This short shaft links two belt stages in a robot's tool drive; heights are from the lower face of its lower bearing. Two angular contact bearings of 12 mm bore sit at 0 to 8 and 12.5 to 20.5 and must have their inner rings clamped together, with a 4.5 mm spacer between them and a 1 mm shim under them; below follow a large pulley with a 12.5 bore from -1 to -3.7 and a recess, 16.4 across, from there to -4.7, and a pinion with an 8 mm bore from -4.7 to -20.7, closed below by a loose disc. It passes 2.4 N m, the pinion's belt pulls sideways with 300 N at -12.7, both pulleys must stay put when the drive reverses, and 1,500 are built a year.

The pinion hangs outside the bearings, so the weakest place is the root of the 8 mm stub. There 300 N × 8 mm = 2.4 N m, and with 50 mm³ of section modulus that is 48 MPa in bending. The torque adds 24 MPa of shear. C45 bears this without hardening.

The shaft is turned from bar and blackened. A collar, 16 across and 1 thick, lies in the large pulley's recess and gives each pulley a face to be pressed against. Both seats are knurled and 0.04 over size, because a key would weaken so thin a stub.

Screws at both ends, M5 above and M3 below, clamp what is pressed on. For that the shaft must be shorter than its stack: it ends 0.8 under the upper bearing's face and 0.2 inside the pinion. Otherwise the washer or the disc would seat on the shaft and leave the stack loose.

The part in FreeCAD (millimetres):

```python
"""Intermediate shaft; z = 0 lies 3.5 under the lower face of the lower bearing."""

import math
import FreeCAD as App
import Part
from FreeCAD import Vector

UP = Vector(0, 0, 1)
DOWN = Vector(0, 0, -1)
LEAD_IN = 0.5
PITCH = {3: 0.5, 4: 0.7, 5: 0.8, 6: 1.0, 8: 1.25, 10: 1.5}  # ISO 261
PRESS_GAP = 0.1  # keeps a face clear of the piece that is clamped beside it
RING_GAP = 0.4  # stays open beside a bearing's ring, so that the screws also clamp one that is 0.12 under its width
PULLEY_Z0 = -17.2
PULLEY_Z1 = -1.2
PINION_D = 12
PINION_BEARING_W = 8
PINION_BEARING_ZS = (3.5, 16)
PINION_SHIM = (12, 18, 1)
KNURL_D = 12.5
STUB_D = 8
KNURL_PRESS = 0.04
PINION_COLLAR = (16, 1)


def chamfered(profile):
    """Points (r, z), where a third number breaks that corner."""
    points = []
    for before, here, after in zip(profile[-1:] + profile[:-1], profile, profile[1:] + profile[:1]):
        if len(here) == 2:
            points.append(here)
            continue
        for other in (before, after):
            share = here[2] / math.dist(here[:2], other[:2])
            points.append((here[0] + (other[0] - here[0]) * share, here[1] + (other[1] - here[1]) * share))
    return points


def turned(profile):
    points = [Vector(r, 0, z) for r, z in chamfered(profile)]
    section = Part.Face(Part.makePolygon(points + points[:1]))
    return section.revolve(Vector(0, 0, 0), UP, 360)


def blind(at, out, m, screwed_in):
    """Cutter for a blind tapped hole. at: its mouth; out: the way that it opens."""
    depth = screwed_in + 2 * PITCH[m]
    core = round(m - PITCH[m] + 0.01, 1)
    drilled = depth + 2 * PITCH[m]
    cutter = turned([(0, 0), (m / 2, 0), (m / 2, -depth),
                     (core / 2, -depth), (core / 2, -drilled), (0, -drilled - 0.3 * core)])
    cutter.Placement = App.Placement(at, App.Rotation(UP, out))
    return cutter


WEB_Z, PINION_TOP = PINION_BEARING_ZS[0] - PINION_SHIM[2], PINION_BEARING_ZS[1] + PINION_BEARING_W
PINION_SEAT_Z = PULLEY_Z1 + PINION_COLLAR[1]
STUB_Z, PINION_END = PULLEY_Z0 + 2 * PRESS_GAP, PINION_TOP - 2 * RING_GAP
PINION_PROFILE = [(0, STUB_Z), ((STUB_D + KNURL_PRESS) / 2, STUB_Z, LEAD_IN), ((STUB_D + KNURL_PRESS) / 2, PULLEY_Z1), (PINION_COLLAR[0] / 2, PULLEY_Z1), (PINION_COLLAR[0] / 2, PINION_SEAT_Z),
                  ((KNURL_D + KNURL_PRESS) / 2, PINION_SEAT_Z), ((KNURL_D + KNURL_PRESS) / 2, WEB_Z - PRESS_GAP - 0.3), (PINION_D / 2 - 0.005, WEB_Z - PRESS_GAP),
                  (PINION_D / 2 - 0.005, PINION_END, LEAD_IN), (0, PINION_END)]
PINION_HOLES = [
    blind(Vector(0, 0, STUB_Z), DOWN, 3, 5.2),  # belt flange
    blind(Vector(0, 0, PINION_END), UP, 5, 8),  # end screw
]

result = turned(PINION_PROFILE).cut(PINION_HOLES)
Part.show(result)
```
